A floor jack has a foot pedal that turns on a cross pin at the rear. This spring brings it back after each push. Sizes run from the pin's axis.

- The spring sits round a fixed-length barrel, 26 mm in diameter, concentric with the pin. The barrel is free from 38 to 71 mm to one side of the jack's centre line.
- The pedal is 12.7 mm thick, on the centre line, and leans back 7.5° at rest. Measured along and square to it, its back edge is 37.5 mm behind the pin at 85 mm up.
- A frame bar gives a rest for the other end: its underside is 31.5 mm above the pin, from 41 to 79 mm ahead.
- The pedal is pushed rearward by 52°.
- Return torque: at least 0.5 N·m at rest, at most 4 N·m when fully pushed.
- Exposed to damp and dirty shoes. 2,000 a year.

A torsion spring round the barrel needs no further anchor. It is bent from 3 mm spring steel wire, with four turns of 31 mm mean diameter. The coil's 28 mm inside clears the barrel. Pushing the pedal winds it tighter, to about 27 mm, so it still runs free.

The rate is 206,000 × 3⁴ / (64 × 31 × 4) = 2.1 N·m per radian. The spring is fitted with 25° of wind, which gives 0.9 N·m at rest. After a further 52° it gives 2.8 N·m, with about 1,070 MPa of bending in the wire. The legs flex too, most of all the long one behind the pedal, and add about a quarter to the coil's give. The true figures are thus about a fifth lower, near 0.7 and 2.3 N·m, still within both limits.

The program draws the spring as fitted, already wound. It must be bent with its hooked leg 25° further forward than drawn, or it gives no torque at rest.

One leg runs forward and presses up under the frame bar. The other goes back, turns up behind the pedal, crosses its back edge and hooks round the far side, so it cannot slip off. The turns are pitched 3.6 mm, leaving 0.6 mm between them. The spring is zinc plated against damp, and baked afterwards so that hydrogen does not embrittle it.

The part in CadQuery (millimetres):

```python
"""Pedal spring."""

import cadquery as cq
from math import asin, atan2, cos, degrees, hypot, radians, sin, sqrt

THICK = 9.53
HEAVY = 12.7
BAR_TOP = 121
PIVOT = (877, 80)
LEAN = 7.5
PEDAL_BACK = 37.5
PEDAL_HOOK = 85


def swung(point, angle, about=(0, 0)):
    """A point (x, z) turned clockwise, as seen with x to the right and z up, and moved to its pivot."""
    c, s = cos(radians(angle)), sin(radians(angle))
    return about[0] + point[0] * c + point[1] * s, about[1] - point[0] * s + point[1] * c


def tangent(start, radius):
    """From a point to the top of a coil round the origin: the leg's length and its angle from +x."""
    reach = hypot(*start)
    lift = degrees(asin(radius / reach))
    return sqrt(reach**2 - radius**2), degrees(atan2(-start[1], -start[0])) + (lift if start[0] < 0 else -lift)


def way(angle):
    return cq.Vector(cos(radians(angle)), 0, sin(radians(angle)))


def pedal_wire():
    """Round the barrel, from under the frame bar to a hook round the pedal, as fitted and with the pedal at rest.

    The pin's axis is y, from the jack's centre line; x (rearward) and z (up) lean back 7.5 degrees with the pedal.
    """
    tip, radius, start, pitch = swung((-49, BAR_TOP - THICK - 1.5 - PIVOT[1]), -LEAN), 15.5, 63, 3.6
    tail, inward = tangent(tip, radius)
    begin = cq.Vector(tip[0], start, tip[1])

    # the coil, round the y axis
    size = 4 * 360 + inward
    count = int(size // 20)
    angles = [size * k / count for k in range(count + 1)]
    coil = [way(inward + 90 - a) * radius + cq.Vector(0, start - pitch * a / 360, 0) for a in angles]

    # the hook's corners
    bend = 6
    back, near, far = PEDAL_BACK + 1.5, -(HEAVY / 2 + 6.5), coil[-1].y
    corners = [
        cq.Vector(back - bend, far, radius),
        cq.Vector(back, far, radius + bend),
        cq.Vector(back, far, PEDAL_HOOK - bend),
        cq.Vector(back, far - bend, PEDAL_HOOK),
        cq.Vector(back, near + bend, PEDAL_HOOK),
        cq.Vector(back - bend, near, PEDAL_HOOK),
    ]
    end = cq.Vector(back - bend - 9, near, PEDAL_HOOK)

    path = cq.Wire.assembleEdges([
        cq.Edge.makeLine(begin, coil[0]),
        cq.Edge.makeSpline(
            coil,
            tangents=[way(inward), way(0)],
            parameters=[radians(a) * radius for a in angles],
            scale=False,
        ),
        cq.Edge.makeLine(coil[-1], corners[0]),
        cq.Edge.makeTangentArc(corners[0], cq.Vector(1, 0, 0), corners[1]),
        cq.Edge.makeLine(corners[1], corners[2]),
        cq.Edge.makeTangentArc(corners[2], cq.Vector(0, 0, 1), corners[3]),
        cq.Edge.makeLine(corners[3], corners[4]),
        cq.Edge.makeTangentArc(corners[4], cq.Vector(0, -1, 0), corners[5]),
        cq.Edge.makeLine(corners[5], end),
    ])
    return (
        cq.Workplane(cq.Plane(origin=begin, normal=way(inward)))
        .circle(3 / 2)
        .sweep(path, transition="transformed")
    )


result = pedal_wire()
```
